A 70 mm stack of these sheets carries the magnets of an eight-pole motor rotor and passes 44 Nm to the shaft. The shaft seat is 40.05 mm across, with a key 6 mm wide that reaches 22.5 mm from the axis over the whole length. Outside sit three rings of eight arc magnets, each spanning 36.5 degrees with an inner radius of 34.5 mm; the outer rings must be turned 5 degrees either way from the middle one, and every magnet needs locating for gluing. Each pole carries 1.35 mWb, and 420,000 sheets are needed yearly.

One sheet has to serve three magnet positions, or the press would need three dies. I give it three keyways, at 0 and ±140 degrees. Three pole pitches are 135 degrees, so using another keyway turns the magnet pattern by exactly 5 degrees.

Eight nibs, 4.9 mm wide and 1 mm high, stand between the magnets with about 0.1 mm on each side. They set the spacing while the glue cures.

The 40 mm bore presses on the shaft with 0.05 mm. The key alone would see 44 Nm / 20 mm = 2,200 N over 70 mm of length, a light load.

Eight 7 mm holes save weight. They leave 7.5 mm of steel across the ring, where half a pole's flux makes about 1.3 T. A progressive die suits the volume, in 0.5 mm M400-50A.

The part in FreeCAD (millimetres):

```python
"""Rotor sheet."""

import FreeCAD as App
import Part
from FreeCAD import Vector
import math

SHEET_T = 0.5
CORE_D, CORE_SEAT_D, CORE_HOLE_D, CORE_HOLE_PCD = 69, 40, 7, 53
CORE_KEY_W, CORE_KEY_DEPTH, CORE_KEY_PLAY = 6, 3.5, 0.05
POLES = 8
SKEW = 5
PACKS = [(47, -135 - SKEW), (46, 0), (47, 135 + SKEW)]  # sheets under each ring, and how far they are turned
NIB_W, NIB_H = 4.9, 1


def polar(radius, angle):
    return radius * math.cos(math.radians(angle)), radius * math.sin(math.radians(angle))


def circle_of(diameter, count, start=0):
    return [polar(diameter / 2, start + k * 360 / count) for k in range(count)]


def turned(points, angle):
    """The corners, turned about the origin."""
    c, s = polar(1, angle)
    return [(x * c - y * s, x * s + y * c) for x, y in points]


def outline(points):
    """A face through corners (x, y)."""
    corners = [Vector(x, y, 0) for x, y in points]
    return Part.Face(Part.makePolygon(corners + corners[:1]))


def oblong(front, rear, width):
    """Corners of a rectangle that lies evenly about the x axis."""
    return [(front, -width / 2), (rear, -width / 2), (rear, width / 2), (front, width / 2)]


def holes(spots, diameter, depth):
    """Cutters for plain holes, standing on the XY plane."""
    return [Part.makeCylinder(diameter / 2, depth, Vector(x, y, 0)) for x, y in spots]


CORE_KEY_FLOOR = CORE_SEAT_D / 2 - CORE_KEY_DEPTH
CORE_HOLES = circle_of(CORE_HOLE_PCD, POLES, 180 / POLES)
CORE_KEYWAYS = [turned(oblong(CORE_SEAT_D / 2 - 2, CORE_KEY_FLOOR + CORE_KEY_W + 0.3, CORE_KEY_W + CORE_KEY_PLAY), -angle) for _, angle in PACKS]
NIBS = [turned(oblong(CORE_D / 2 - 1, CORE_D / 2 + NIB_H, NIB_W), (k + 0.5) * 360 / POLES) for k in range(POLES)]


def rotor_sheet():
    """Nibs locate the magnets. Each pack of sheets sits on the key by another of the three keyways, which gives the skew."""
    up = Vector(0, 0, SHEET_T)
    disc = Part.makeCylinder(CORE_D / 2, SHEET_T)
    disc.rotate(Vector(0, 0, 0), Vector(0, 0, 1), 180 / POLES)  # puts the seam inside a nib
    sheet = disc.multiFuse([outline(nib).extrude(up) for nib in NIBS]).removeSplitter()
    sheet = sheet.cut(Part.makeCylinder(CORE_SEAT_D / 2, SHEET_T))
    for keyway in CORE_KEYWAYS:
        sheet = sheet.cut(outline(keyway).extrude(up))
    for hole in holes(CORE_HOLES, CORE_HOLE_D, SHEET_T):
        sheet = sheet.cut(hole)
    return sheet.removeSplitter()


result = rotor_sheet()
Part.show(result)
```
